At the top of an instrument's tower, a band carries a removable lid and a small hood. The tower is a U in plan: 420 mm wide, 136 mm deep, open at the back, with 20 mm outside corners and 1.5 mm walls. The band stands on a land 334 mm wide along the tower's front, out of which the lamp window cuts 108 mm; elsewhere a 2 mm shadow gap must stay open. After coating, a 1.5 mm steel strip is bonded inside each corner, across the gap; it reaches up to 13 mm and ends 50 mm before the rear. Heights count from that land. The lid's rim lies at 24 mm. Its M3 screws enter from both sides at height 19, 33 and 93 mm behind the front. Two 2.9 mm hood screws pass the front at height 10, 20 mm either side of the middle. A lamp window from 52 to 160 mm right of the middle reaches up to 7.5 mm. Loads are by hand only; 200 a year.

The band continues the tower's outline, so it takes the same section: 1.5 mm DC01 bent to a U with 18.5 mm inside radius at the corners. It is cut flat with all its holes, bent, welded to the land and coated with the cover. That needs no dedicated tool, which suits 200 a year.

It is 23.8 mm high and stops 0.2 mm below the lid's rim, so the lid isn't held up by paint or a high spot. The lower edge is straight, which leaves the shadow gap open wherever the tower has no land. The weld holds the band only at the front; behind it, the bonded strips tie the sides to the tower, so that a hand on the lid doesn't close the gap.

The window is a notch 108 mm wide and 7.5 mm deep in that edge, with 2 mm corners; 16.3 mm of steel remains above it. Holes of 3.4 mm take the lid's screws and 3.2 mm the hood's. The back stays open, as the tower's does.

CAD program (CadQuery, mm):

```python
"""Cap skirt: the band under the lid. The land lies at z = 293, the tower's front at y = 185 and its middle at x = 0; y runs to the rear."""

import cadquery as cq

SHEET = 1.5
CLEAR = {3: 3.4, 4: 4.5, 5: 5.5, 6: 6.6, 10: 11.0}  # clearance holes, ISO 273
COVER_HALF = 210
TOWER_Y = 185
REAR = 321
SEAM_Z = 292
SEAM = 2
TOP_Z = 324
COVER_R = 20
LID_H = 7
LID_Z, LID_PLAY = TOP_Z - LID_H, 0.2
LID_SCREWS = [(y, LID_Z - 5) for y in (218, 278)]
OVAL_X = 106
KEY_WINDOW = (108, 17)
HOOD_SCREWS = [(x, 303) for x in (-20, 20)]


def tower_block(inset):
    """The tower's full section over the skirt's height, with its front and sides moved in by inset."""
    start, end = SEAM_Z + SEAM / 2, LID_Z - LID_PLAY
    front = TOWER_Y + inset
    return (
        cq.Workplane("XY", origin=(0, front, start))
        .box(2 * (COVER_HALF - inset), REAR - front, end - start, centered=(True, False, False))
        .edges("|Z and <Y")
        .fillet(COVER_R - inset)
    )


face = cq.Workplane("XZ", origin=(0, TOWER_Y, 0))
key_window = face.center(OVAL_X, SEAM_Z).rect(*KEY_WINDOW).extrude(-SHEET).edges("|Y").fillet(2)
hood_holes = face.pushPoints(HOOD_SCREWS).circle(3.2 / 2).extrude(-SHEET)
lid_holes = cq.Workplane("YZ").pushPoints(LID_SCREWS).circle(CLEAR[3] / 2).extrude(COVER_HALF, both=True)

skirt = (
    tower_block(0)
    .cut(tower_block(SHEET))
    .cut(key_window)
    .cut(hood_holes)
    .cut(lid_holes)
)

result = skirt
```
